We need the part that flanks the sample in a small optical cell; two face each other across the cell's mid-plane and leave a gap for the liquid. Measure from the top of the base, at the mid-plane. The part is fused to that base and, along both edges, to clear quartz windows whose inner faces are 10 mm apart. Its outside lies 6.25 mm from the mid-plane and its rim 42.5 mm up. A loose lid rests on the rim, with a plug 9.6 mm square there that tapers by 30° a side to 6.5 mm, 2.7 mm further down.

No more than 0.4 ml may fill the gap to 17.5 mm, yet a pipette tip 1 mm across must find its way in from above. Expect solvents, acids, 121 °C steam and 2 N of drag from a holder's spring on the outside. Light that misses the gap mustn't spoil the reading. Quantity: 10,000 a year.

The volume sets the gap: 400 mm³ / (17.5 × 10 mm) allows 2.29 mm. I take 2 mm, which uses 0.35 ml and leaves a 1 mm tip 0.5 mm a side. The wall is then 6.25 − 1 = 5.25 mm thick.

It is black quartz glass, which expands like the windows it is fused to, so heat doesn't strain the seams. It absorbs light that misses the gap, along the whole 10 mm between the windows. Clear quartz would miss the need that such light mustn't spoil the reading. The wall's two edges are only lapped and stay hazy under the windows, but haze just scatters this light, which weakens it and doesn't stop it: if what still reaches the detector is 1% of the light through a blank, an absorbance of 2 reads 1.7.

At the top, a bevel 30° from upright leads the tip into the gap. It runs parallel to the lid's plug and is 6.9 mm deep. It stops 1.25 mm short of the outside; the land left there gives the lid a seat and avoids a feather edge. The mouth between two lands is 10 mm, so the plug has 0.2 mm a side.

The section is constant over the 10 mm width, so a bar can be sawn from plate, bevelled in an angled fixture and lapped. Only the outer rim edge is eased, by 0.2 mm against chipping. The edges on seams stay square.

CAD program (build123d, mm):

```python
"""Side wall. One side of the slit and funnel, lying on its outer face; its width is the light path."""

import math
from build123d import *

SIDE = 12.5  # standard cuvette: goes into a cuvette holder of 12.65 to 13
HEIGHT = 45  # standard cuvette
PATH = 10  # standard cuvette: between the windows
SLIT = 2
MOUTH = 10
BASE_H = 2.5
FUNNEL_ANGLE = 30  # from upright
EASE = 0.2  # on the fused cell's outer edges, against chipping
WALL_H = HEIGHT - BASE_H
WALL_T = (SIDE - SLIT) / 2  # black quartz glass, to absorb light that misses the slit
RIM = (SIDE - MOUTH) / 2
FUNNEL_H = (WALL_T - RIM) / math.tan(math.radians(FUNNEL_ANGLE))

with BuildPart() as wall:
    with BuildSketch(Plane.XZ):
        Polygon((0, 0), (WALL_H, 0), (WALL_H, RIM), (WALL_H - FUNNEL_H, WALL_T), (0, WALL_T), align=None)
    extrude(amount=PATH / 2, both=True)
    chamfer(wall.edges().group_by(Axis.Z)[0].sort_by(Axis.X)[-1], EASE)

result = wall.part
```
